A folding arm's knuckle turns between two plastic ears. One pin holds knuckle, spring and cams together as a unit before fitting, and then carries the joint's upper end.

- From the knuckle's top face down to the lower cam's underside is 15.5 mm; all bores on the way are 4.1 mm.
- Under that cam is a pocket 7.6 mm across and 2.2 mm deep.
- The upper ear's boss is 10.2 mm across and must keep 1.5 mm of wall. It begins 0.2 mm above the knuckle and offers room up to 2.25 mm; its plastic bears 50 MPa.
- The spring pulls the pin with up to 54 N.
- A hard landing presses the knuckle's top 1.3 mm sideways with about 500 N.
- Used outdoors; the unit must come apart for repair.
- Needed: 80,000 a year.

The sideways load decides the head. A 4 mm shank in the ear would press on the plastic with about 60 MPa. A 7 mm head, 2.2 mm high, has 1.6 mm of its straight side inside the ear, which brings that to 500 / (7 × 1.6) = 45 MPa, so the head is a bearing as well as a stop.

The shank is 3.97 mm. The load acts about 1.75 mm from the head's middle, which bends it to roughly 140 MPa; cold-worked 304 stainless bears that and doesn't rust.

A headed blank with a rolled groove suits 80,000 a year and needs no turning. The groove begins 15.5 mm under the head and is 3.2 mm across, for a standard E-clip that can be pulled off again. At 54 N its core sees only 7 MPa. The tip ends 1.8 mm below the cam, inside the pocket, and is chamfered to find the bores.

CAD program (build123d, mm):

```python
"""Hinge pin. The head's underside lies on z = 0."""

from build123d import *

KNUCKLE_H = 12.5
PIN_D, PIN_HEAD, PIN_HEAD_H, PIN_L = 4, 7, 2.2, 17.3
CLIP_GROOVE = 3.2
CLIP_T = 0.6
SEAT_SUNK = 3.0

r, groove = PIN_D / 2 - 0.015, -(KNUCKLE_H + SEAT_SUNK)
with BuildPart() as pin:
    with BuildSketch(Plane.XZ):
        Polygon((0, -PIN_L), (r - 0.3, -PIN_L), (r, 0.3 - PIN_L), (r, groove - CLIP_T - 0.05), (CLIP_GROOVE / 2, groove - CLIP_T - 0.05), (CLIP_GROOVE / 2, groove), (r, groove),
                (r, 0), (PIN_HEAD / 2, 0), (PIN_HEAD / 2, PIN_HEAD_H - 0.4), (PIN_HEAD / 2 - 0.4, PIN_HEAD_H), (0, PIN_HEAD_H), align=None)
    revolve(axis=Axis.Z)

result = pin.part
```
